This part keeps flakes of coating, dropped screws and broken samples from falling into a turbo pump, whose 70 mm port opens upward in the base plate of a sputtering chamber. It lies 49 mm above the plate on four posts, at 90° on a radius of 38.5 mm about the port's axis, each with an M4 stud 5 mm long for a nut 3.2 mm high, and it closes the top of a mesh sleeve of 86 mm outside diameter through which the gas flows to the pump. The chamber's glass wall comes within 56 mm of that axis; the part works at 1e-5 mbar, is taken off to be scoured and wiped with alcohol, and is made 40 times a year.

Gas enters through the mesh at the sides, so the top can be a plain closed disc. I cut it by laser from polished 304 sheet, which stands scouring and has no paint or zinc to spoil the vacuum; electropolishing leaves a smooth face that wipes clean.

Its diameter is 98 mm. That covers the mesh with 6 mm to spare and reaches 14 mm beyond the port all round, so whatever falls past its edge at up to atan(14/49) = 16° from upright misses the port. The mesh has to stop the rest. To the glass 7 mm remain.

The disc carries only its own 60 g and what drops on it, and 1 mm is enough for that. With the nut it takes up 4.2 mm of the 5 mm stud, so the nut is fully engaged. Four 4.5 mm holes pass over the studs.

CAD program (build123d, mm):

```python
"""Guard roof; z = 0 on its underside, 49 mm above the base plate, and the port's axis is x = y = 0."""

from build123d import *

CLEAR = {1.6: 1.8, 3: 3.4, 4: 4.5, 5: 5.5, 8: 9, 10: 11}
GUARD_SCREW_R = 38.5
GUARD_ROOF_D = 98
UP, DOWN = (Align.CENTER, Align.CENTER, Align.MIN), (Align.CENTER, Align.CENTER, Align.MAX)
FLIP = Rot(180, 0, 0)


def ring_of(radius, count, start=0, z=0):
    return [Rot(0, 0, start + 360 * k / count) * Pos(radius, 0, z) for k in range(count)]


def each(frames, places):
    return [frame * place for frame in frames for place in places]


def flipped(places):
    return each(places, [FLIP])


GUARD_HOLES = ring_of(GUARD_SCREW_R, 4, 40)


def disc(diameter, low, high, mode=Mode.ADD):
    with Locations((0, 0, low)):
        Cylinder(diameter / 2, high - low, align=UP, mode=mode)


def drill(places, diameter, depth):
    with Locations(*places):
        Cylinder(diameter / 2, depth, align=DOWN, mode=Mode.SUBTRACT)


with BuildPart() as roof:
    disc(GUARD_ROOF_D, 0, 1)
    drill(flipped(GUARD_HOLES), CLEAR[4], 1)

result = roof.part
```
